- A hollow robot wrist is open at the rear, where two air hoses and a lead enter. This part keeps chips and the moving hoses off the shaft seal there, and holds the bush that the hoses slide through.
- Origin on the wrist's turning axis; y toward the open side, z across, x along the axis.
- It lies on a machined face at x 24, which has six M3 threads on a 72 circle, at ±35°, ±70° and ±105° from y.
- That face ends at y −27.5 against a gear housing, and at y 39.5 where a hose guide's seat begins. The collar is 81 across in z.
- A turning tube, bore 50, outside 55, begins at x 24.5. The seal runs on it, from x 26 onward.
- A 57 bore in the wrist's casting clears the tube. It runs from the seal back to x 21, and so cuts past the face's end into the gear housing, whose wall stands at y −28.
- Bush: polyamide, snaps into a 48 hole in a wall 2 mm thick.
- Load: rubbing hoses, a few newtons. Chips and coolant.
- 2,000 a year, one per robot.

The bush asks for a 48 mm hole in a 2 mm wall, so the part is a flat blank of 2 mm DC01. It is laser-cut, tumbled so that no edge can cut a hose, and powder-coated.

The hole is smaller than the turning tube's 50 mm bore. The plate therefore covers the tube's end, with 0.5 mm between plate and tube, and the hoses never meet a turning edge. It also covers the seal behind, except on the gear housing's side. There a 57 mm bore that runs back to x 21 reaches y −28.5 but the plate ends at y −27.3, and a slot up to 1.2 mm wide and about 16 mm long lets fine chips and coolant through to the seal. The casting's designer is therefore asked to end that bore at x 23.5 instead of x 21. It still runs 0.5 mm past the plate's face, so that no skin of metal is left there, and the metal that stays beside the plate's edge narrows the slot to 0.2 mm. Dust and a little coolant can still creep through; they are left to the seal's dust lip.

The outline fills the face that is there: 81 mm across like the collar, and from y −27.3 to 39, just inside the gear housing and the hose guide's seat. On the housing's side this leaves a web of only 3.3 mm beside the hole. That is enough, as nothing but rubbing hoses loads it.

Six M3 screws hold the plate round the open side and both flanks, where the face is wide enough for them.

The model, in CadQuery:

```python
"""Seal plate. It keeps chips and the tool's lines off the rear seal."""

import math
import cadquery as cq

CLEARANCE = {3: 3.4, 4: 4.5, 5: 5.5, 6: 6.6, 8: 9, 10: 11, 12: 13.5, 16: 18}


def polar(r, angle):
    return r * math.cos(math.radians(angle)), r * math.sin(math.radians(angle))


def circle(d, angles):
    """Places on a bolt circle at the given angles."""
    return [polar(d / 2, a) for a in angles]


COLLAR_X = 24
COLLAR_D = 81
BELL_Y = -28
COLLAR_BOLTS = circle(72, [35, 70, 105, -35, -70, -105])
BUSH_HOLE = 48
THICKNESS = 2
TOP = 39
BOTTOM = BELL_Y + 0.7

result = (
    cq.Workplane("YZ", origin=(COLLAR_X - THICKNESS, 0, 0))
    .moveTo((TOP + BOTTOM) / 2, 0)
    .rect(TOP - BOTTOM, COLLAR_D)
    .extrude(THICKNESS)
    .edges("|X and >Y")
    .fillet(39)
    .edges("|X and <Y")
    .fillet(27)
    .faces(">X")
    .workplane(origin=(0, 0, 0))
    .hole(BUSH_HOLE)
    .pushPoints(COLLAR_BOLTS)
    .hole(CLEARANCE[3])
)
```
